Rotor shaft of a 9,000 rpm servo motor. Datum: mounting face, z = 0, output +z.

- Output: 9 k6 x 20 mm, M3 centre hole; 340 N radial at z 10, 1.5 Nm.
- Seal lip on 12 mm near z -5.
- Front bearing: bore 12, z -19 to -11, pushed rearward; 1 mm retaining ring in front.
- Rotor core and two end rings: bore 12, z -58.5 to -31.5, pressed on from the rear.
- Brake hub: bore 10, z -83.5 to -71.5, no play, key 3 x 3 x 8 at its middle; 0.5 mm shim each side, 1 mm retaining ring behind.
- Rear bearing: bore 8, z -115 to -108, locating; 0.8 mm ring behind.
- Encoder: 1:3 taper, 5.6 mm at the mouth, M3 screw; tail face z -122.
- 10,000 a year.

Diameters fall from a 15 mm shoulder toward both ends, so every piece slides on from its own side. C45 suits this: it turns well and hardens where the seal lip runs.

The bearing centres lie at z -15 and -111.5. Bending peaks at the front one: 340 N x 25 mm on 12 mm gives 50 MPa, well within the steel.

The core seat is 12.03 mm and knurled, so it drives core and end rings without a key. Behind it the shaft drops to 11.5 mm, which lets their 12 mm bores pass freely.

The hub seat is 10.03 mm for a shrink fit that removes all play; the 1.8 mm deep keyway backs it up. Three grooves take the retaining rings.

Both journals are ground to k5. The encoder's taper is cut into the tail, true to the journals, with the M3 thread deeper in.

The model, in CadQuery:

```python
"""Shaft."""

import math
import cadquery as cq

PLATE_T = 8.5
HOUSING_L = 102.5
END_D, END_L = 9, 20
LEAD_IN = 0.4
PITCH = {3: 0.5, 4: 0.7}
DRILL_POINT = 140
SPIGOT_L = 5.5
FRONT_BEARING = (12, 28, 8)
REAR_BEARING = (8, 22, 7)
FRONT_CLIP = (12, 11.5, 1)
HUB_CLIP = (10, 9.6, 1)
REAR_CLIP = (8, 7.6, 0.8)
CLIP_PLAY = 0.1
SHIM_T = 0.5  # each shim ring is picked from 0.2 to 0.8, in steps of 0.05, to suit the measured parts
REAR_SEAT_Z = -4
SHEET, SHEETS = 0.5, 44
STACK_L = SHEET * SHEETS
BALANCE_T = 2.5
CORE_SEAT_D = 12.03
SHOULDER_D, WAIST_D, HUB_SEAT_D = 15, 11.5, HUB_CLIP[0] + 0.03
KEY_W, KEY_L, KEYWAY_DEPTH = 3, 8, 1.8  # parallel key DIN 6885 A
CENTRE_DEPTH = 9  # centre hole DIN 332 M3
TAPER_D, TAPER_L, TAPER = 5.6, 4.5, 1 / 3  # the encoder's 1:3 taper
BRAKE_L = 19
BRAKE_GAP = 0.25
ARMATURE_T = 2.5
LEAF_T = 0.25
HUB_L = 12
X_FRONT_BEARING = -19  # its rear face
X_STACK = -56  # its rear face
X_SEAM = -PLATE_T - HOUSING_L
X_CLIP = X_FRONT_BEARING + FRONT_BEARING[2]
X_SHOULDER = X_STACK + STACK_L + BALANCE_T
X_BRAKE = X_SEAM + SPIGOT_L
X_ARMATURE = X_BRAKE + BRAKE_L + BRAKE_GAP
X_HUB = X_ARMATURE + ARMATURE_T + LEAF_T
X_HUB_CLIP = X_HUB - SHIM_T - HUB_CLIP[2]
X_KEY = X_HUB + HUB_L / 2
X_REAR_BEARING = X_SEAM + REAR_SEAT_Z
X_REAR_CLIP = X_REAR_BEARING - REAR_CLIP[2]
X_TAIL = X_SEAM - 11


def slope(angle):
    return math.tan(math.radians(angle))


CENTRE_HOLE = (3, CENTRE_DEPTH, 11)
TAIL_HOLE = (3, 12, 13.5)


def turned(points):
    """A round piece, from the (radius, z) corners of its half section."""
    return cq.Workplane("XZ").polyline(points).close().revolve(360, (0, 0, 0), (0, 1, 0))


def tube(bore, outside, z0, z1):
    return turned([(bore / 2, z0), (outside / 2, z0), (outside / 2, z1), (bore / 2, z1)])


def tapped(d, depth, drilled):
    """A blind tapped hole from z = 0 down, with its drill point."""
    core = (d - PITCH[d]) / 2
    return turned([(0, 0), (d / 2, 0), (d / 2, -depth), (core, -depth), (core, -drilled), (0, -drilled - core / slope(DRILL_POINT / 2))])


FRONT_STEPS = [(SHOULDER_D, X_FRONT_BEARING), (FRONT_BEARING[0], 0), (END_D, END_L)]
REAR_STEPS = [(SHOULDER_D, X_SHOULDER), (CORE_SEAT_D, X_STACK - BALANCE_T - 1), (WAIST_D, X_HUB + HUB_L + SHIM_T), (HUB_SEAT_D, X_REAR_BEARING + REAR_BEARING[2]), (REAR_BEARING[0], X_TAIL)]
SHAFT_GROOVES = [(FRONT_CLIP[1], X_CLIP, X_CLIP + FRONT_CLIP[2] + CLIP_PLAY), (HUB_CLIP[1], X_HUB_CLIP - CLIP_PLAY, X_HUB_CLIP + HUB_CLIP[2]),
                 (REAR_CLIP[1], X_REAR_CLIP - CLIP_PLAY, X_REAR_BEARING)]
SHAFT_TAPER = [(TAPER_D / 2, X_TAIL), ((TAPER_D - TAPER * TAPER_L) / 2, X_TAIL + TAPER_L), (1.5, X_TAIL + TAPER_L)]
FRONT_CENTRE_D, REAR_CENTRE_D = 4.2, 6  # 60 degree seats for the centres


def stepped(steps, way):
    """The outline of steps that fall toward one end, each with a chamfer."""
    points = []
    for (d, z), (following, _) in zip(steps, steps[1:] + [(0, 0)]):
        edge = min(LEAD_IN, (d - following) / 2) if d not in (WAIST_D, HUB_SEAT_D) else LEAD_IN / 2
        points += [(d / 2, z - way * edge), (d / 2 - edge, z)] + [(following / 2, z)] * (d / 2 - edge > following / 2 + 0.001)
    return points


shaft = turned(stepped(REAR_STEPS, -1)[::-1] + stepped(FRONT_STEPS, 1))
for d, z0, z1 in SHAFT_GROOVES:
    shaft = shaft.cut(tube(d, SHOULDER_D, z0, z1))
shaft = shaft.cut(tapped(*CENTRE_HOLE).translate((0, 0, END_L)))
for d, z, way in ((FRONT_CENTRE_D, END_L, -1), (REAR_CENTRE_D, X_TAIL, 1)):
    shaft = shaft.cut(turned([(0, z), (d / 2, z), (0, z + way * d / 2 / slope(30))]))
shaft = shaft.cut(tapped(*TAIL_HOLE).rotate((0, 0, 0), (1, 0, 0), 180).translate((0, 0, X_TAIL)))
shaft = shaft.cut(turned([(0, X_TAIL), *SHAFT_TAPER, (0, X_TAIL + TAPER_L)]))
keyway = (
    cq.Workplane(cq.Plane(origin=(0, HUB_CLIP[0] / 2 - KEYWAY_DEPTH, X_KEY), xDir=(0, 0, 1), normal=(0, 1, 0)))
    .slot2D(KEY_L, KEY_W)
    .extrude(KEY_W)
)

result = shaft.cut(keyway)
```
